- Carries heat from the power transistors of a motor drive board to the aluminium plate below it, inside a robot joint.
- Datum: the plate's face z = 0, and the joint's axis at x = y = 0.
- The board's top is at z = 35.2. A self-adhesive gap pad, 1.5 mm thick and 6 W/m K, covers the transistors from x = -19 to 15 and y = 19 to 33. The cooling surface belongs 2 mm above the board.
- Two boards are notched from x = -19.8 to 15.8, outward from y = 36.7. The housing's wall is at radius 54.
- The plate has M3 threads, 6 deep, at (-10, 42) and (6, 42).
- No more than 3 K per watt from transistors to plate.
- It must come off with a hex key, before the board.
- 1,500 a year.

Heat has to climb over the board's edge and down past it, so the piece is a hook: an arm over the transistors and a post through the notches. That section is the same along its whole 34 mm, so it can be sawn from an extruded length of 6063-T6, which conducts well, and then only drilled and counterbored.

The arm is 4 mm thick and the post 9. Per watt, the pad costs about 0.5 K, the arm 0.014 / (200 × 0.000136) = 0.5 K, and the post, less its screw holes, 0.037 / (200 × 0.00025) = 0.7 K. That makes about 1.8 K, short of what the contact with the plate adds.

Two M3 × 20 screws hold it. Their heads sit deep in the post, 15 mm above the plate, and are reached from the top through 5.8 mm counterbores. These leave 1.6 mm of wall on either side, except at the top of the outer one: there the edge's 2 mm bevel thins it, and the counterbores break through the bevel over the last 0.4 mm. That thin edge must be deburred.

The part in FreeCAD (millimetres):

```python
"""Heat bridge. It leads the heat of the large drive board's FETs to the brake plate, and so to the housing.
The plate's face lies at z = 20 here, so all heights are 20 more than in the brief."""

import FreeCAD as App
import Part
from FreeCAD import Vector

top_z = 81.7
rear_z, brake_plate = 11, 9
brake = 17
small_screw = 3
METRIC = {2.5: (0.45, 2.05, 2.9, 4.5, 2, 5), 3: (0.5, 2.5, 3.4, 5.5, 2.5, 5.8), 4: (0.7, 3.3, 4.5, 7, 3, 7.5), 6: (1, 5, 6.6, 10, 5, 11), 8: (1, 7, 9, 13, 6, 15)}
ENCODER_Z = 8
BRIDGE_X, BRIDGE_POST, BRIDGE_TIP, BRIDGE_ARM, BRIDGE_GAP = (-19, 15), (37.5, 46.5), 19, 4, 2
BRIDGE_SCREW = 20
BRIDGE_SCREWS = [(-10, 42), (6, 42)]
BOARD = 1.6
MID_PILLAR = 7
STUD = 5

# the stack, from the output to the cap
brake_z = rear_z + brake_plate
hub_z = brake_z + brake
encoder_z = hub_z + ENCODER_Z
drive_z = encoder_z + BOARD + MID_PILLAR


def sunk_hole(d, below, above):
    """Clearance hole under a screw's seat at the origin, and the counterbore over it."""
    hole = Part.makeCylinder(METRIC[d][2] / 2, below, Vector(0, 0, -below))
    return hole.fuse(Part.makeCylinder(METRIC[d][5] / 2, above))


BRIDGE_ARM_Z = drive_z + BOARD + BRIDGE_GAP
BRIDGE_SEATS = [Vector(x, y, brake_z + BRIDGE_SCREW - STUD) for x, y in BRIDGE_SCREWS]


def bridge_corners():
    """The heat bridge's section, (y, z)."""
    (inner, outer), top = BRIDGE_POST, BRIDGE_ARM_Z + BRIDGE_ARM
    return [(inner, brake_z), (outer, brake_z), (outer, top - 2), (outer - 2, top), (BRIDGE_TIP, top), (BRIDGE_TIP, BRIDGE_ARM_Z), (inner, BRIDGE_ARM_Z)]


corners = [Vector(BRIDGE_X[0], y, z) for y, z in bridge_corners()]
section = Part.Face(Part.makePolygon(corners + corners[:1]))
part = section.extrude(Vector(BRIDGE_X[1] - BRIDGE_X[0], 0, 0))
for seat in BRIDGE_SEATS:
    part = part.cut(sunk_hole(small_screw, BRIDGE_SCREW, top_z).translated(seat))

result = part.removeSplitter()
Part.show(result)
```
